An inductive sensor tells the controller that a carriage has passed the end of its range. This part is what the sensor sees. Heights are from the axis profile's underside.

- Carriage side: two M3 threads, 8 mm deep, 14 mm apart, at height 65.
- The profile's side, with the sensor flush in a slot at height 43.6, stands 5 mm further out than the carriage's side.
- The profile's top is at height 57. The carriage's side spans heights 58 to 72; on one axis a plate on top of the carriage reaches out over the flag. Brackets on the profile's side, which the flag passes, reach up to height 38.
- The gap to the sensor should be about 1 mm.
- The carriage passes at up to 500 mm/s and may run on for 19 mm after the sensor trips, before it meets a rubber stop, which gives another 6 mm at that speed: 25 mm in all. The sensor must stay tripped all that way.
- Sandy air, indoors.
- Eight a year.

An inductive sensor responds best to iron, so the flag is mild steel, zinc-plated against rust.

It is 28 mm long, 14 mm either side of its middle, so it still covers the sensor's middle after the full 25 mm of overrun, with 3 mm to spare. A 24 mm flag would last the 19 mm until the carriage meets the stop, but with the stop squeezed at full speed its trailing end would be 1 mm past the sensor's middle, and the sensor might let go. The sensors' places go with the flag's length: the axis's designer is asked to set their middles 15 mm beyond the flag's middle at the end of the range, 2 mm further out than for a 24 mm flag. They then trip at the same place, 1 mm past the range.

The upper part is a solid block, 10 mm thick, screwed flat against the carriage. Below height 59 the inner 6 mm are milled away, and a 4 mm leaf hangs down to height 41, past the sensor's middle. Its inner face is 6 mm out from the carriage and so 1 mm from the sensor.

Sheet of that thickness could not make the step: two square bends with a 4 mm inside radius need about 12 mm of offset. Eight small milled blocks a year are little work.

The part in OpenSCAD (millimetres):

```openscad
// Sensor flag.

$fn = 96;

CLEAR_3 = 3.4;
FLAG_L = 28;  // covers the sensor through 25 of overrun
FLAG_OFFSET = 6;
FLAG_T = 4;
FLAG_Z = 41;
FLAG_STEP = 59;
FLAG_TOP = 71;
FLAG_SCREW = [7, 65];
BOTH = [-1, 1];
eps = 0.01;

module drill(d, depth) {
    translate([0, -eps, 0])
        rotate([-90, 0, 0])
            cylinder(d = d, h = depth + 2 * eps);
}

difference() {
    translate([-FLAG_L / 2, 0, FLAG_Z])
        cube([FLAG_L, FLAG_OFFSET + FLAG_T, FLAG_TOP - FLAG_Z]);

    translate([-FLAG_L / 2 - eps, -eps, FLAG_Z - eps])
        cube([FLAG_L + 2 * eps, FLAG_OFFSET + eps, FLAG_STEP - FLAG_Z + eps]);

    for (end = BOTH)
        translate([end * FLAG_SCREW[0], 0, FLAG_SCREW[1]])
            drill(CLEAR_3, FLAG_OFFSET + FLAG_T);
}
```
